- A tool drawer under a welding table; it also catches what falls through the table's holes.
- Datum: the table's underside, the drawer's front face and its middle.
- Ball slides on both sides leave 500 mm between them. Their M4 threads are 46 and 466 mm behind the front, 22 mm below the table. Travel is 350 mm.
- Pull handle: two M4 screws 122 mm apart, at the same level.
- The holes reach from 127 to 543 mm behind the front, and from 222 mm left to 199 mm right of the middle.
- Bolts in them stick out up to 25 mm below the table, also while the drawer opens.
- Room: 565 mm deep, 85 mm down from the table.
- Contents 15 kg; the slides carry 20 kg in all.
- Hot spatter, bare hands; long edges can't be tumbled.
- Yearly need: 300.

Hot spatter rules out a plastic tray, and 300 a year does not pay for a pressing tool. The drawer is one laser-cut blank of 1.5 mm DC01 with four sides folded up. It weighs about 4.3 kg, which leaves the slides room for the 15 kg of contents.

It measures 500 × 560 mm, so the last row of holes ends 15.5 mm short of the back wall. Front and sides are 47 mm high and stop 3 mm under the table. The back is only 22 mm high: its top lies 28 mm below the table and passes under the 25 mm bolts as the drawer opens.

Each corner is notched 4 mm, past both bends. Four 4.5 mm holes near the corners hold the tray down while its rim and front corners are chamfered, and drain the wash before powder coating.

The model, in CadQuery:

```python
"""Drawer. A shallow tray; each corner is notched back past its two bends. Heights count up from its underside, which lies 50 mm below the table's."""

import cadquery as cq

CLEAR = {2: 2.4, 2.5: 2.9, 3: 3.4, 4: 4.5, 5: 5.5, 6: 6.6, 8: 9, 10: 11}
TOP_T = 10
TOP_Z = 880
ROOF_Z = TOP_Z - TOP_T
DRAWER = (500, 560, 47)
DRAWER_T = 1.5
HANDLE_PITCH = 122
DRAWER_DRAIN = 20  # from the walls: a hole in each corner, to screw it down for chamfering and to drain the wash before coating
DRAWER_BACK = 22  # its back wall passes under fixture bolts up to 35 long
RUNNER_HOLES = (40, 460)
RUNNER_DROP = 22  # the runners' middle, below the worktop
DRAWER_LEVEL = ROOF_Z - DRAWER[2] - 3
RUNNER_LEVEL = ROOF_Z - RUNNER_DROP - DRAWER_LEVEL
RUNNER_Y = 6  # behind the drawer's front
DRAWER_NOTCH = 2 * DRAWER_T + 1


def block(width, length, bottom, bends, radius):
    """A block in the middle of the drawer, with its lower edges along one axis rounded."""
    return (
        cq.Workplane("XY", origin=(0, DRAWER[1] / 2, bottom))
        .box(width, length, DRAWER[2], centered=(True, True, False))
        .edges(bends)
        .edges("<Z")
        .fillet(radius)
    )


(width, length, height), notch = DRAWER, DRAWER_NOTCH

# floor with the side walls
sides = block(width, length - 2 * notch, 0, "|Y", 2 * DRAWER_T).cut(
    block(width - 2 * DRAWER_T, length, DRAWER_T, "|Y", DRAWER_T)
)

# floor with the front wall and the lower back wall
ends = (
    block(width - 2 * notch, length, 0, "|X", 2 * DRAWER_T)
    .cut(block(width, length - 2 * DRAWER_T, DRAWER_T, "|X", DRAWER_T))
    .cut(
        cq.Workplane("XY", origin=(0, length, DRAWER_BACK))
        .box(width, 4 * DRAWER_T, height, centered=(True, True, False))
    )
)

runner_holes = (
    cq.Workplane("YZ")
    .pushPoints([(RUNNER_Y + y, RUNNER_LEVEL) for y in RUNNER_HOLES])
    .circle(CLEAR[4] / 2)
    .extrude(width, both=True)
)
handle_holes = (
    cq.Workplane("XZ")
    .pushPoints([(side * HANDLE_PITCH / 2, RUNNER_LEVEL) for side in (-1, 1)])
    .circle(CLEAR[4] / 2)
    .extrude(DRAWER_T + 0.5, both=True)
)
drawer_drains = (
    cq.Workplane("XY", origin=(0, length / 2, 0))
    .rarray(width - 2 * DRAWER_DRAIN, length - 2 * DRAWER_DRAIN, 2, 2)
    .circle(CLEAR[4] / 2)
    .extrude(DRAWER_T + 0.5, both=True)
)

result = sides.union(ends).cut(runner_holes).cut(handle_holes).cut(drawer_drains)
```
